Light must pass between chips lying on a circuit board and fibres running parallel to it. Datum: the board's surface (z = 0) and the ferrule's polished face (x = 0, the part lying at positive x).

- MT ferrule: two 0.7 pin holes 4.6 apart, fibres at 0.25 pitch, all at z 1.55.
- Four lasers and four photodiodes at x 2.5, same pitch, centred at y +1 and −1, tops at z 0.25. Driver chips beside them reach x 5.0 and y ±2.5.
- A spring clip pushes ferrule and part together with about 9 N. Its side jaws are 9.0 apart, each with a window 2.4 wide, centred at x 3.75, z 0.7 to 1.6, that must catch. Its back lies on the part at z 3.5 and its leg presses on the part's end at x 7.5; the inside bends are 0.8 in radius at the leg and 1.2 at the jaws.
- Shell: z 4.25, y ±5.4.
- Wavelength 850 nm; up to 85 °C; dust must stay off the chips.
- 200,000 a year.

One moulding can hold lenses, mirror and alignment in fixed relation. PPSU is clear and stands the heat. With its index of about 1.67, light beyond 37° is totally reflected, so a plain 45° wall against an air pocket is the mirror, without coating.

Lens caps of 0.25 mm radius focus at 0.25 / 0.67 = 0.37 mm. That sets the gap from each cap to its die, and to its fibre in a recess 0.4 mm deep. The caps are 0.24 mm across, just inside the 0.25 mm pitch.

Two posts, 0.69 mm in diameter with tapered tips, enter the pin holes. One slide forms posts and fibre lenses together.

The block is 7.5 × 9 × 3.5 mm. Its underside is a closed chamber over dies and chips, with walls 1.2 mm thick whose feet are glued to the board and keep dust out. A barb on each flank, 0.3 mm proud with its ledge toward the board, catches the clip's window.

The part in FreeCAD (millimetres):

```python
"""Lens block. Origin on the board, under the face that meets the ferrule."""

import math

import FreeCAD as App
import Part
from FreeCAD import Vector

MT_FLANGE = (2, 7, 3)
MT_PIN, MT_PIN_PITCH, FIBRE_PITCH = 0.7, 4.6, 0.25
LENS_L = 7.5
LENS_W = 9
LENS_H = 3.5
LENS_WALL = 1.2
LENS_WEB = 1.1
BEAM_X, BEAM_Z = 2.5, MT_FLANGE[2] / 2 + 0.05  # the board under its flange keeps the ferrule from tipping
ARRAY, ARRAY_Y = (0.6, 1.3, 0.25), 1
LANES = [side * (ARRAY_Y + (k - 1.5) * FIBRE_PITCH) for side in (1, -1) for k in range(4)]
LENSLET_R, LENSLET_H, FOCUS = 0.25, 0.03, 0.37  # FOCUS: from a lens to its die or fibre
DIE_ROOM, LENS_RECESS = ARRAY[2] + FOCUS + LENSLET_H, FOCUS + LENSLET_H
MIRROR_W, MIRROR_FOOT, MIRROR_TOP = 6, BEAM_Z - 0.3, BEAM_Z + 1
POST_D, POST_L, POST_TIP = MT_PIN - 0.01, 1.4, 0.3
BARB, BARB_W, BARB_Z, BARB_H = 0.3, 2, 0.8, 0.7  # on the lens block's flanks
CLIP_R = 0.8
JAW_R = 1.2
X, Y, Z = Vector(1, 0, 0), Vector(0, 1, 0), Vector(0, 0, 1)
EPS = 0.001

inner, web = LENS_W / 2 - LENS_WALL, DIE_ROOM + LENS_WEB


def edges_along(shape, axis):
    return [e for e in shape.Edges if e.tangentAt(e.FirstParameter).cross(axis).Length < EPS]


def prism(points, direction):
    return Part.Face(Part.makePolygon(points + points[:1])).extrude(direction)


# its 45 degree wall is the mirror
top, head, foot, front = LENS_H + 0.5, BEAM_X + BEAM_Z - MIRROR_TOP, BEAM_X + BEAM_Z - MIRROR_FOOT, LENS_L - LENS_WALL
profile = [(head - 0.1, top), (head, MIRROR_TOP), (foot, MIRROR_FOOT), (foot + 1, web), (front - 0.1, web), (front, top)]
pocket = prism([Vector(x, -MIRROR_W / 2, z) for x, z in profile], Y * MIRROR_W)
pocket = pocket.makeFillet(0.25, [e for e in pocket.Edges if e.CenterOfMass.z < top - EPS])

die_room = Part.makeBox(LENS_L - 2 * LENS_WALL, 2 * inner, DIE_ROOM, Vector(LENS_WALL, -inner, 0))
die_room = die_room.makeFillet(0.5, edges_along(die_room, Z))
die_room = die_room.makeFillet(0.25, [e for e in die_room.Edges if e.CenterOfMass.z > DIE_ROOM - EPS])

lens = Part.makeBox(LENS_L, LENS_W, LENS_H, Vector(0, -LENS_W / 2, 0))
lens = lens.makeFillet(JAW_R, [e for e in edges_along(lens, X) if e.CenterOfMass.z > LENS_H - EPS])
lens = lens.makeFillet(
    CLIP_R,
    [e for e in lens.Edges if e.CenterOfMass.x > LENS_L - EPS and e.CenterOfMass.z > EPS],
)
lens = lens.cut(die_room).cut(pocket)

# barbs for the clip's jaws
barb = prism(
    [
        Vector((LENS_L - BARB_W) / 2, LENS_W / 2 + y, BARB_Z + z)
        for y, z in [(0, 0), (BARB, 0), (BARB, 0.2), (0, BARB_H)]
    ],
    X * BARB_W,
)
lens = lens.fuse(barb).fuse(barb.mirror(Vector(0, 0, 0), Y))

recess = Part.makeBox(LENS_RECESS, 3.3, 1, Vector(0, -3.3 / 2, BEAM_Z - 0.5))
recess = recess.makeFillet(0.2, edges_along(recess, X))
lens = lens.cut(recess)

for y in (MT_PIN_PITCH / 2, -MT_PIN_PITCH / 2):
    post = Part.makeCylinder(POST_D / 2, POST_L - POST_TIP, Vector(0, y, BEAM_Z), -X)
    tip = Part.makeCone(  # tapered tips lead the ferrule on
        POST_D / 2,
        POST_D / 2 - POST_TIP * math.tan(math.radians(30)),
        POST_TIP,
        Vector(POST_TIP - POST_L, y, BEAM_Z),
        -X,
    )
    lens = lens.fuse(post).fuse(tip)

# each lenslet is a spherical cap, LENSLET_H high
cap = math.degrees(math.asin(1 - LENSLET_H / LENSLET_R))
die_lenses = [  # a lens over each die
    Part.makeSphere(LENSLET_R, Vector(BEAM_X, y, DIE_ROOM + LENSLET_R - LENSLET_H), -Z, cap, 90, 360)
    for y in LANES
]
fibre_lenses = [  # and one before each fibre
    Part.makeSphere(LENSLET_R, Vector(LENS_RECESS + LENSLET_R - LENSLET_H, y, BEAM_Z), -X, cap, 90, 360)
    for y in LANES
]

result = lens.multiFuse(die_lenses + fibre_lenses).removeSplitter()
Part.show(result)
```
